The left door of a folding toy car carries the front fender and its wheel. Datum: the door's upright hinge axis; x outward, y rearward, z from the floor, in mm.

- Hinge: a fixed 3 mm pin with its tip at z 58.8. The arm's shelves lie at z 39.05 and 43.5, its top at 52. A ring, 4.5 bore and 1 cord, brakes the hinge between the lower shelf and the door, at 0.75 high.
- The arm folds inside the door below z 52, out to x 5.3 near the hinge.
- Fender: a 2 mm plate with its outer face at x −2.2, y −61 to −21, z 17 to 50. Its 2.6 × 8 screws lie at (y, z) −48.6, 38.3; −27.6, 44; −32.6, 23. Its body enters from the front as far as y −59.
- Rear arch: radius 21.1 about y 5.4, z 16.5.
- Load: 12 N upward at y −108.6, should the fender's lock to the car be open.
- Outer width limit x 18.3; 100,000 a year.

A front wheel 109 mm ahead of a thin pin calls for a tall hinge. One lug lies between the arm's shelves and another above the arm, topped by a 6 mm peg that hides the pin's tip. Together they use 19.6 mm of pin. The middles of their bearing lengths lie about 14 mm apart, so 12 N × 108.6 / 14 gives about 93 N on each. Webs tie both lugs to the panel, and the rear wall is doubled between them.

The lower lug is 3.6 mm thick, with 0.1 mm of play under the upper shelf. A 4.7 mm spigot below it holds the stretched ring in place.

The body is an ABS shell with 2 mm walls, injection moulded and open on its inner side, where the arm folds in and the fender's plate closes it. Three 5.4 mm bosses take the fender's screws. The skirt's rear edge slopes to clear the wheel arch. Panel lines are only 0.35 mm deep, so they hardly thin the wall.

The part in CadQuery (millimetres):

```python
"""Door left, drawn in its place on the car.

Here x runs from the car's centre plane and y from the front axle, so the brief's hinge axis lies at DOOR_AXIS; z is from the floor in both.
"""

import math
import cadquery as cq

WALL = 2.0
EDGE = 0.7  # radius on the creases of the styling
DRAFT = 1.0
RIB_DRAFT = 0.6
GAP = 0.2  # between neighbouring mouldings
SCORE_WIDTH, SCORE_DEPTH = 0.6, 0.35  # panel lines
PILOT = 2.05
BOSS = 5.4
DOOR_PIN = (3, 24, 5, 0.8)
CLOSE_FIT = 0.1
LEAD_IN = 0.3  # chamfer at the mouth of a bore
RING_SPIGOT = (4.7, 0.6)  # a slim ring is stretched over it, and so stays in place while its hinge is put together
DOOR_AXIS = (39.2, 108.6)
SIDE_X = 35  # the open inner face of door and fender
TONGUE = [(47.8, 17), (84, 17), (88, 34), (88, 50), (62, 50), (54, 44), (47.8, 44)]
TONGUE_SCREWS = [(60, 38.3), (81, 44), (76, 23)]
DOOR_LINES = [[(75, 58.6), (57.9, 50), (55.5, 47.5), (54, 43.5), (56.5, 41), (82, 42.3), (84, 44), (102, 45.4)], [(54.2, 43.6), (51, 40.5), (43, 39)]]
PEG_D, PEG_TOP, DOOR_LUG_Y, DOOR_LUG_Z = 6, 61.6, 100.4, 52.3
DOOR_LUG_R, DOOR_LUG_T, FORK_Z = 3.7, 3.6, 39.8  # the door's second lug lies between the arm's shelves


def facet_plane(facet, inside, offset=0.0):
    """The plane through three corners, facing away from a point inside."""
    a, b, c = (cq.Vector(corner) for corner in facet)
    normal = (b - a).cross(c - a).normalized()
    if normal.dot(a - cq.Vector(inside)) < 0:
        normal = normal * -1
    return cq.Plane(origin=a + normal * offset, xDir=b - a, normal=normal)


def room(form, wall=WALL):
    """The hollow of a styling body. A form is a point inside and its facets, each with three corners."""
    inside = form[0]
    body = cq.Workplane("XY", origin=inside).box(300, 300, 300)
    for facet in form[1:]:
        outside = cq.Workplane(facet_plane(facet, inside, -wall)).box(1000, 1000, 500, centered=(True, True, False))
        body = body.cut(outside)
    return body


def styled(form, edge=EDGE):
    """A convex styling body with rounded creases."""
    skin = room(form, edge).solids().val().shell([], edge)
    outer = max(skin.Shells(), key=lambda shell: shell.Area())
    return cq.Workplane(obj=cq.Solid.makeSolid(outer))


def at_x(x):
    """A side view at x: its corners are (y, z)."""
    return cq.Plane.named("YZ", (x, 0, 0))


def at_z(z):
    """A plan at z: its corners are (x, y)."""
    return cq.Plane.named("XY", (0, 0, z))


def oblong(u0, u1, v0, v1):
    return [(u0, v0), (u1, v0), (u1, v1), (u0, v1)]


def shrunk(corners, by):
    """An outline with each side moved inward."""
    turn = math.copysign(1, sum(p[0] * q[1] - p[1] * q[0] for p, q in zip(corners, [*corners[1:], corners[0]])))
    points, out = [cq.Vector(*p, 0) for p in corners], []
    for before, here, after in zip([points[-1], *points], points, [*points[1:], points[0]]):
        m, n = (cq.Vector(0, 0, turn).cross(side.normalized()) for side in (here - before, after - here))
        out.append((here + (m + n) * (by / (1 + m.dot(n)))).toTuple()[:2])
    return out


def prism(plane, corners, height, draft=0.0):
    """An outline drawn out from a plane, narrowing by the draft."""
    if not draft:
        return cq.Workplane(plane).polyline(corners).close().extrude(height)
    top = shrunk(corners, abs(height) * math.tan(math.radians(draft)))
    low, high = ([plane.toWorldCoords((*p, h)) for p in ring] for ring, h in ((corners, 0), (top, height)))
    sides = [(low[i - 1], low[i], high[i], high[i - 1]) for i in range(len(low))]
    faces = [cq.Face.makeFromWires(cq.Wire.makePolygon(f, close=True)) for f in (low, high, *sides)]
    return cq.Workplane(obj=cq.Solid.makeSolid(cq.Shell.makeShell(faces)))


def post(plane, centre, diameter, height, draft):
    """A round boss, pin or bore from a plane, narrowing by the draft."""
    radius, loss = diameter / 2, height * math.tan(math.radians(draft))
    return cq.Workplane(obj=cq.Solid.makeCone(radius, radius - loss, height, plane.toWorldCoords((*centre, 0)), plane.zDir))


def pilot_hole(plane, centre, diameter, depth):
    """The hole for a thread-forming screw: its drafted pin has the nominal size where the thread grips."""
    return post(plane, centre, diameter + 0.06, depth, RIB_DRAFT)


def strip(line, width):
    """The outline of a band along a line of corners."""
    points, left, right = [cq.Vector(*p, 0) for p in line], [], []
    ways = [(b - a).normalized() for a, b in zip(points, points[1:])]
    for here, before, after in zip(points, [ways[0], *ways], [*ways, ways[-1]]):
        m, n = (cq.Vector(0, 0, 1).cross(way) for way in (before, after))
        step = (m + n) * (width / 2 / (1 + m.dot(n)))
        left.append((here + step).toTuple()[:2])
        right.append((here - step).toTuple()[:2])
    return left + right[::-1]


def around(centre, width, height):
    return oblong(centre[0] - width / 2, centre[0] + width / 2, centre[1] - height / 2, centre[1] + height / 2)


def lug(plane, centre, radius, root, height):
    """A round eye with tangents to the first and last corners of its root, which runs anticlockwise."""
    touch = []
    for corner, turn in ((root[-1], 1), (root[0], -1)):
        x, y = corner[0] - centre[0], corner[1] - centre[1]
        touch.append(math.atan2(y, x) + turn * math.acos(radius / math.hypot(x, y)))
    start, end = touch
    middle = start + (end - start) % (2 * math.pi) / 2
    first, crest, last = ((centre[0] + radius * math.cos(a), centre[1] + radius * math.sin(a)) for a in (start, middle, end))
    return cq.Workplane(plane).polyline([last, *root, first]).threePointArc(crest, last).close().extrude(height)


def leaning(z, x):
    """A plan that passes through z at x, and falls outward by the draft."""
    slope = math.tan(math.radians(RIB_DRAFT))
    return cq.Plane(origin=(0, 0, z + x * slope), xDir=(1, 0, -slope), normal=(slope, 0, 1))


def turned(z, centre, profile):
    """A solid of revolution about an upright axis, from corners (radius, height)."""
    return cq.Workplane("XZ", origin=(*centre, z)).polyline(profile).close().revolve(360, (0, 0, 0), (0, 1, 0))


def pin_bore(z, centre, diameter, depth):
    """A straight bore with a lead-in at its mouth."""
    radius = diameter / 2
    mouth = [(0, -0.5), (radius + LEAD_IN, -0.5), (radius + LEAD_IN, 0), (radius, LEAD_IN)]
    return turned(z, centre, [*mouth, (radius, depth), (0, depth)])


def score(form, line):
    """The cutter for a panel line in a flank."""
    return prism(at_x(20), strip(line, SCORE_WIDTH), 45).cut(room(form, SCORE_DEPTH))


FENDER_WING = (
    (38, 10, 32),
    ((35.5, -21.5, 41.5), (44, -17, 40), (46, -3, 43.7)),  # top, in three facets
    ((37.5, -4, 47.2), (46, -3, 43.7), (45, 17, 45.5)),
    ((39, 17.5, 48.5), (45, 17, 45.5), (43.5, 37, 44.2)),
    ((35.5, -21.5, 41.5), (44, -17, 40), (43, -23.5, 23)),  # headlamp
    ((35.5, -28, 22), (43, -23.5, 23), (36, -24.5, 12)),
    ((44, -17, 40), (46, -3, 43.7), (43.5, -23.5, 23)),  # flank
    ((46, -3, 43.7), (45, 17, 45.5), (47.7, 19, 29.5)),
    ((45, 17, 45.5), (43.5, 37, 44.2), (47.4, 38.5, 30.5)),
    ((44.1, -3.2, 44.5), (43.1, 17, 46.3), (45.4, 17.3, 43)),  # chamfer along the top
    ((43.1, 17, 46.5), (41.6, 37, 45.2), (44.1, 37.2, 42)),
    ((47.7, 19, 29.5), (47.4, 38.5, 30.5), (40, 48, 15)),  # sill
    ((40, 48, 15), (40, -20, 11), (30, -20, 10.6)),
    ((30, 49.5, 15), (45, 49, 15), (30, 49.5, 45)),
    ((20, 0, 0), (20, 1, 0), (20, 0, 1)),
)
DOOR_PANEL = (
    (45, 72, 45),
    ((51.6, 46, 50.5), (56, 105, 52.5), (57.5, 102.5, 36)),  # panel
    ((36, 41.5, 53), (47, 43, 51.7), (48.5, 68.5, 61)),  # top, front slope
    ((39, 69.5, 62.5), (52.7, 76.5, 59.5), (56, 105, 52)),  # top, rear slope
    ((47, 43, 51.7), (51.6, 46, 50.5), (52.7, 76.5, 59.5)),  # chamfers
    ((51.6, 46, 50.5), (52.7, 76.5, 59.5), (55.3, 96, 54)),
    ((36, 41.5, 53), (47, 42.5, 51.7), (47.5, 38.5, 37)),  # front
    ((47, 43, 51.7), (51.6, 46, 50.5), (52.5, 41, 37.3)),
    ((52.5, 41, 37.3), (53.8, 50, 29.5), (36, 48.5, 29.5)),
    ((54, 51, 29), (56.5, 82.5, 32), (47, 60, 27)),  # underside
    ((56.5, 82.5, 32), (57.5, 102.5, 36.8), (36, 102.5, 36.2)),
    ((56, 104.5, 52.5), (57.5, 102.5, 36), (36, 103, 36)),  # rear
    ((31, 0, 0), (31, 1, 0), (31, 0, 1)),
)
DOOR_SKIRT = (
    (42, 68, 24),
    ((52, 51, 29), (49.5, 53, 12.5), (48, 87, 14)),
    ((53, 50.6, 29), (49.5, 53, 12.5), (36, 52.4, 12)),
    ((49.5, 53, 12.7), (48, 87, 14), (36, 87, 13.6)),
    ((48, 87.5, 14), (51, 95.5, 30), (36, 96, 30)),
    ((36, 50, 37), (50, 50, 36.5), (36, 90, 39.5)),
    ((30, 0, 0), (30, 1, 0), (30, 0, 1)),
)


def layer(low, high, draft=RIB_DRAFT):
    """A layer between two heights at the door's axis, which thins toward the car's centre by the draft."""
    gain = 20 * math.tan(math.radians(draft))
    return prism(at_x(DOOR_AXIS[0] + 20), oblong(80, 140, low - gain, high + gain), -30, draft)


def door_hollow(wall):
    return [room(DOOR_PANEL, wall), room(DOOR_SKIRT, wall)]


def door_trims():
    """The open inner side with its notch, the way in for the fender, and room for the arm to fold."""
    notch = [(36.5, 52), (41, 54.5), (43.5, 58.5), (44, 63), (42.5, 67), (39, 70), (SIDE_X, 78)]
    inner_side = prism(at_z(0), [(20, 30), (SIDE_X, 30), (SIDE_X, 120), (20, 120)], 70)
    top_notch = prism(at_z(51), [(25, 51), (SIDE_X, 51.5), *notch, (25, 78.5)], 20)
    fender_way = room(FENDER_WING, -GAP)
    tongue_way = prism(at_x(SIDE_X - 1), shrunk(TONGUE, -GAP), WALL + 1)
    arm_way = prism(leaning(DOOR_LUG_Z, DOOR_AXIS[0]), [(25, 86), (SIDE_X, 86.5), (44.5, 105), (44.5, 116), (25, 116)], -60)
    return [inner_side, top_notch, fender_way, tongue_way, arm_way]


def peg_bore():
    """The door turns on its pin in the lower lug and in the peg."""
    mouth = FORK_Z - RING_SPIGOT[1]
    return pin_bore(mouth, DOOR_AXIS, DOOR_PIN[0] + CLOSE_FIT, PEG_TOP - WALL - mouth)


def make_door_left():
    door = styled(DOOR_PANEL).union(styled(DOOR_SKIRT))
    for line in DOOR_LINES:
        door = door.cut(score(DOOR_PANEL, line))
    # the top steps down along a line that runs to the peg
    top = facet_plane(DOOR_PANEL[3], DOOR_PANEL[0], -SCORE_DEPTH)
    step = prism(at_z(50), [(52, 75), (60, 74), (60, 106), (42, 105)], 15)
    door = door.cut(step.intersect(prism(top, around((0, 0), 120, 120), 5)))
    door = door.cut(score(DOOR_SKIRT, [(57.5, 13.2), (58.8, 17.8), (66.5, 25), (79, 30.4)]))
    for cutter in (*door_hollow(WALL), *door_trims()):
        door = door.cut(cutter)
    # bosses for the fender's tongue
    for at, form in zip(TONGUE_SCREWS, (DOOR_PANEL, DOOR_PANEL, DOOR_SKIRT)):
        door = door.union(post(at_x(SIDE_X + WALL), at, BOSS, 22, -DRAFT).intersect(room(form, WALL / 2)))
        door = door.cut(pilot_hole(at_x(SIDE_X + WALL), at, PILOT, 22).intersect(room(form, WALL + 0.3)))
    # two hinge lugs, each on a web to the panel; the peg on the upper one takes the end of the pin
    inner, outer = DOOR_AXIS[0] - DOOR_LUG_R, DOOR_AXIS[0] + DOOR_LUG_R
    lower = lug(at_z(FORK_Z - 1), DOOR_AXIS, DOOR_LUG_R, [(inner + 0.1, 99.9), (outer + 1, 99.8)], 6)
    door = door.union(lower.intersect(layer(FORK_Z, FORK_Z + DOOR_LUG_T)))
    door = door.union(lug(leaning(DOOR_LUG_Z, DOOR_AXIS[0]), DOOR_AXIS, DOOR_LUG_R, [(36, DOOR_LUG_Y), (51, DOOR_LUG_Y + 0.2)], DOOR_LUG_T))
    inside = room(DOOR_PANEL, 0.4)
    for z, start in ((FORK_Z + 0.6, 91), (DOOR_LUG_Z + 0.2, 91)):
        web = prism(at_z(z), [(inner + 0.6, 106), (inner + 0.6, start), (46, start - 6), (60, start - 12), (60, 106)], 2.4)
        thinned = prism(at_x(60), oblong(start - 13, 107, z, z + 2.4), inner - 60, RIB_DRAFT)
        door = door.union(web.intersect(thinned).intersect(inside))
    # the rear wall is doubled between them
    rear = [(99.2, FORK_Z - 0.2), (102.9, FORK_Z - 0.2), (103.6, DOOR_LUG_Z + 1), (99.9, DOOR_LUG_Z + 1)]
    door = door.union(prism(at_x(outer), rear, 14, -RIB_DRAFT).intersect(inside))
    peg_height = PEG_TOP - DOOR_LUG_Z
    door = door.union(turned(DOOR_LUG_Z, DOOR_AXIS, [(0, 1), (PEG_D / 2, 1), (PEG_D / 2, peg_height - 0.5), (PEG_D / 2 - 0.5, peg_height), (0, peg_height)]))
    # the spigot of the friction ring, under the lower lug
    door = door.union(cq.Workplane(at_z(FORK_Z - RING_SPIGOT[1])).moveTo(*DOOR_AXIS).circle(RING_SPIGOT[0] / 2).extrude(1))
    return door.cut(peg_bore())


result = make_door_left()
```
